At the tip of each of a spraying drone's four arms, one part must carry two motors back to back, one facing up and one down. The datum is the point where arm axis and rotor axis cross, with x pointing outward. The 45 mm arm tube comes in along x and ends at x = -78; M5 screws hold it from above and below at x = -102.

Each motor has an open, cross-shaped foot, bolts to a flat face 30 mm from the datum with four M5 screws on a 116 × 42 mm rectangle, lifts up to 245 N and twists with 17 N·m. A speed controller sits on each side, 28.5 mm out, on four M3 screws in a 113 × 47 mm rectangle centred at x = -76.5, and its wires enter at x = -38. Plastic guards take two M4 screws a side at x = 40. An 18 mm tube hangs down the rotor axis and needs a firm hold. 80,000 a year, outdoors in spray.

So many faces and threads in one piece, 80,000 times a year, point to die-cast A380. Only the four mounting faces, the tube socket and the holes are machined.

The body is a trough, open at the top. The die opens along the rotor axis, with a slide for the tube's socket, and the harness can be laid in before the upper motor goes on. Its floor is 3 mm thick and its sides start at 2.2 mm. At the corners the metal thickens into full-height posts, so the motors' M5 threads sit where upper and lower loads pass straight through.

The tube's socket is 60 mm deep with about 4 mm of wall, and its bore of 45.1 mm leaves a thin gap for adhesive. A 25 mm window in each side lets the controller's wires in.

On the rotor axis a boss 27 mm wide is reamed to hold 16 mm of the hanging tube, and a long set screw from the side locks it.

Spray falls in past the upper motor's foot. Without a drain it stands at least 13 mm deep round the controllers' wires before it finds a way out. So the floor has two 5 mm holes on its centre line, at x = 58 and x = -58, where they miss the lower motor's foot; the die cores them.

CAD program (CadQuery, mm):

```python
"""Motor base. An open trough on a tube socket, with a motor on each face and a controller on each side."""

import cadquery as cq

X, Y, Z = cq.Vector(1, 0, 0), cq.Vector(0, 1, 0), cq.Vector(0, 0, 1)
SIDES = (1, -1)
TAP_DRILL = {3: 2.5, 4: 3.3, 5: 4.2, 6: 5, 8: 6.8}
TUBE_D = 45
TUBE_PLAY = 0.1
ROOT_D = 53
BASE_BACK, BASE_SEAT, BASE_NOSE, BASE_SIDE, BASE_HALF = -138, -78, 66, 28.5, 30
BASE_SCREW, MOTOR_SCREW, GUARD_SCREW, WINDOW_X, WINDOW_D = -102, (58, 21), (40, 12), -38, 25
QUILL_D = 18
QUILL_TOP = -14
QUILL_SCREW_Z = -22
DRAIN_X, DRAIN_D = 58, 5.2  # clear of the lower motor's foot
ESC_X = -76.5
ESC_SCREW = (56.5, 23.5)


def corners(a, b):
    return [(i * a, j * b) for i in SIDES for j in SIDES]


def panel(width, height, r, x, k, length, angle):
    """A rounded plate that rises from the middle plane and narrows by the draft angle on its way."""
    sketch = cq.Sketch().rect(width, height).vertices().fillet(r)
    plane = cq.Plane((x, 0, 0), (1, 0, 0), (0, 0, k))
    return cq.Workplane(plane).placeSketch(sketch).extrude(length, taper=angle)


def turned(profile, at=(0, 0, 0), along=X):
    """Revolves a profile of (radius, height) about an axis."""
    body = cq.Workplane("XZ").polyline(profile).close().revolve(360, (0, 0, 0), (0, 1, 0))
    return cq.Workplane(obj=body.val().moved(cq.Location(cq.Plane(at, normal=along))))


def boss(at, along, d, length, angle):
    return cq.Workplane(cq.Plane(at, normal=along)).circle(d / 2).extrude(length, taper=angle)


def drill(body, bores):
    """Drilled holes with their points; a thread is drawn plain at its major diameter."""
    for at, along, d, depth, thread in bores:
        r = (TAP_DRILL[d] if thread else d) / 2
        mouth = [(d / 2, 0), (d / 2, thread), (r, thread)] if thread else [(r, 0)]
        body = body.cut(turned([(0, 0), *mouth, (r, depth), (0, depth + 0.6 * r)], at, along))
    return body


# at, along, d, depth, thread
BASE_BORES = [((0, 0, -BASE_HALF), Z, QUILL_D + 0.03, 23, 0), ((0, BASE_SIDE, QUILL_SCREW_Z), Y * -1, 4, 24, 21.5)]
for k in SIDES:
    BASE_BORES += [((x, y, k * BASE_HALF), Z * -k, 5, BASE_HALF, 11) for x, y in corners(*MOTOR_SCREW)]
    BASE_BORES += [((BASE_SCREW, 0, k * BASE_HALF), Z * -k, 5, 13, 10), ((WINDOW_X, k * BASE_SIDE, 0), Y * -k, WINDOW_D, 13, 0)]
    BASE_BORES += [((ESC_X + x, k * BASE_SIDE, z), Y * -k, 3, 11, 8.5) for x, z in corners(*ESC_SCREW)]
    BASE_BORES += [((GUARD_SCREW[0], k * BASE_SIDE, j * GUARD_SCREW[1]), Y * -k, 4, 14, 11) for j in SIDES]


def base_trough():
    """Three bays between the wall ribs, joined by necks and a long middle channel, all drafted from the top."""
    mouth = cq.Plane((0, 0, BASE_HALF + 0.4), (1, 0, 0), (0, 0, -1))
    depth, angle = 2 * BASE_HALF - 2.6, 1.2
    # the ribs' flanks, carried on to the centre line
    a, b = 26.3 / 3.8, 26.3 / 4.3
    bays = [
        [(-53, -26.3), (-24, -26.3), (-24 + a, 0), (-24, 26.3), (-53, 26.3)],
        [(-16, -26.3), (36, -26.3), (36 + b, 0), (36, 26.3), (-16, 26.3), (-16 - a, 0)],
        [(44, -26.3), (53, -26.3), (53, 26.3), (44, 26.3), (44 - b, 0)],
    ]
    trough = cq.Workplane(mouth).rect(125, 32).extrude(depth, taper=angle)
    for x, width in ((-20, 45), (40, 44)):
        trough = trough.union(cq.Workplane(mouth).center(x, 0).rect(20, width).extrude(depth, taper=angle))
    for bay in bays:
        trough = trough.union(cq.Workplane(mouth).polyline(bay).close().extrude(depth, taper=angle))
    return trough


machined = True

top, length = BASE_HALF + 0.4, 2 * BASE_NOSE
part = turned([(0, BASE_BACK), (ROOT_D / 2, BASE_BACK), (ROOT_D / 2, -63), (0, -63)])
for k in SIDES:
    part = part.union(panel(length, 2 * BASE_SIDE + 1.6, 8, 0, k, top, 1))
    part = part.union(panel(8, 2 * BASE_SIDE + 1.6, 1.5, ESC_X - ESC_SCREW[0], k, 28.5, 1))
    part = part.union(boss((BASE_SCREW, 0, k * 22), Z * k, 13, top - 22, 4))
part = part.cut(base_trough())
part = part.union(boss((0, 0, -28), Z, QUILL_D + 9, 28 + QUILL_TOP, 2))
part = part.union(cq.Workplane("XY", origin=(0, 18, -28)).rect(8.5, 16).extrude(11, taper=2))
part = part.cut(boss((0, 0, -top), Z, QUILL_D - 0.8, top + QUILL_TOP, 2.4))
part = part.cut(turned([(0, BASE_BACK), (22.25, BASE_BACK), (21, BASE_SEAT - 1), (20.4, BASE_SEAT), (20, -67), (14, -65), (13.6, -58), (0, -58)]))
for k in SIDES:
    for x, y in corners(*MOTOR_SCREW):
        part = part.cut(boss((x, y, k * top), Z * -k, 4, top, 1))
    part = part.cut(boss((k * DRAIN_X, 0, -top), Z, DRAIN_D, 4, 1))  # cored drain through the trough's floor
if machined:
    seat_r = (TUBE_D + TUBE_PLAY) / 2
    part = part.intersect(
        cq.Workplane("XY")
        .box(BASE_NOSE - BASE_BACK + 2, 2 * BASE_SIDE, 2 * BASE_HALF)
        .translate(((BASE_NOSE + BASE_BACK) / 2, 0, 0))
    )
    part = part.cut(turned([(0, BASE_SEAT), (seat_r, BASE_SEAT), (seat_r, BASE_BACK + 0.6), (seat_r + 0.6, BASE_BACK), (0, BASE_BACK)]))
    part = drill(part, BASE_BORES)

result = part
```
